- Closes the top of a pair of rope sheaves at the elbow of a lifting arm, and keeps a slack rope from climbing out of them.
- Datum: the elbow's axis; z = 0 at the sheaves' mid-plane.
- Sheaves: 65 mm across, 16 mm wide, centred at y ±33. Rope: 3 mm.
- Support: a 14 mm spacer on each sheave's axis, top at z 9. An M6 countersunk screw passes down each axis.
- The whole group swings up to 80° either way over the arm, in the operator's view.
- Indoors, some spray; no load but knocks.
- 300 a year; nothing limits it above.

Because the group swings over the arm, the cover is a round disc: it looks the same and sweeps no corners at any angle. The sheaves reach 33 + 32.5 = 65.5 mm from the axis, so 134 mm across covers them with 1.5 mm to spare.

Lying on the spacers at z 9, the disc leaves 1 mm over the sheaves' faces at z 8. A 3 mm rope cannot pass there.

It is laser-cut from 5 mm S235. The countersinks for M6 go about 3.4 mm deep before they meet the 6.6 mm holes, which leaves 1.6 mm of straight hole under each head. The screws finish flush. Powder coating handles the spray.

The part in build123d (millimetres):

```python
"""Sheave cover; here z = 0 is its underside, 9 mm above the sheaves' mid-plane."""

from functools import cache
from build123d import *

CLEAR = {3: 3.4, 4: 4.5, 5: 5.5, 6: 6.6, 8: 9, 10: 11, 12: 13.5, 16: 18}
SUNK_HEAD = 2.24  # ISO 10642, in diameters
SHEAVE_Y = 33
DISC_D, DISC_T = 134, 5
UP = (0, 0, 1)
LOW = (Align.CENTER, Align.CENTER, Align.MIN)
HIGH = (Align.CENTER, Align.CENTER, Align.MAX)


def facing(point, way):
    """A place on a face whose outward normal is way: holes and screws run against it."""
    return Location(Plane(origin=point, z_dir=way))


def on(points, z, way=UP):
    return [facing((x, y, z), way) for x, y in points]


@cache
def sunk(d, depth):
    """The hole for a countersunk screw."""
    with BuildPart() as hole:
        Cylinder(CLEAR[d] / 2, depth, align=HIGH)
        Cone(0, SUNK_HEAD * d / 2, SUNK_HEAD * d / 2, align=HIGH)
    return hole.part


def holes(places, tool):
    """Cuts one hole at each place into the part being built."""
    with Locations(*places):
        add(tool, mode=Mode.SUBTRACT)


SHEAVE_HOLES = [(0, s * SHEAVE_Y) for s in (-1, 1)]

with BuildPart() as cover:
    Cylinder(DISC_D / 2, DISC_T, align=LOW)
    holes(on(SHEAVE_HOLES, DISC_T), sunk(6, DISC_T))

result = cover.part
```
